This plate closes the left end of a clamped stack of insulating blocks in a hand-operated disconnector, and carries one end of its 12 mm operating shaft. Measured from the shaft axis, four M6 tie rods end here, 11 mm behind and 5 mm in front, 83 mm above and below. Nuts outside, tightened to 4 N m, must clamp steel feet and an earth bracket to the plate independently of the plastic stack. A disc spring, 25 mm across, presses on the inner face with 480 N. Behind the plate lies an insulating sheet reaching 25 mm back, 26 mm forward and 96 mm up and down. Live copper starts 19 mm in front of the axis on its far side, and 14 mm of creepage is required. We need 5,000 a year.

The nuts can clamp the earth parts without squeezing plastic only if the rods are held in the plate itself, so the four rod holes are tapped M6.

A nut at 4 N m pulls about 4 / (0.2 × 0.006) = 3.3 kN. In 3 mm of steel that is three threads, with roughly 70 MPa of shear. DC01 carries this and blanks cleanly. The rod holes are punched under size, then drilled and tapped, and the plate is zinc plated.

The outline is 32 x 188 mm with 6 mm corners. It leaves 5 mm of steel between each thread and the long edges. The front edge stops 13 mm behind the sheet's edge, which lengthens the surface path to the live copper. The shaft hole is 12.2 mm, for free turning. Its surroundings are flat for the disc spring.

The model, in OpenSCAD:

```openscad
// Tapped side plate. u (x) runs forward from the mounting panel, with the shaft axis at 33;
// v (y) runs up from the shaft axis.

$fn = 96;

SHAFT_F = 33;
BLOCK_H = 94;
TIE_H = 83;
TIE_F = [22, 38];
TIE_D = 6;
SHAFT_HOLE = 12.2;
SIDE_T = 3;
SIDE_F = [14, 46];
SIDE_R = 6;
TAPPED_HOLES = [
    [SHAFT_F, 0, SHAFT_HOLE],
    for (s = [1, -1], f = TIE_F) [f, s * TIE_H, TIE_D]
];

// A flat shape from its rounded corners and its holes (u, v, diameter).
module outline(holes) {
    difference() {
        offset(r = SIDE_R) offset(delta = -SIDE_R)
            translate([SIDE_F[0], -BLOCK_H])
                square([SIDE_F[1] - SIDE_F[0], 2 * BLOCK_H]);
        for (h = holes)
            translate([h[0], h[1]]) circle(d = h[2]);
    }
}

translate([0, 0, -SIDE_T / 2])
    linear_extrude(height = SIDE_T)
        outline(TAPPED_HOLES);
```
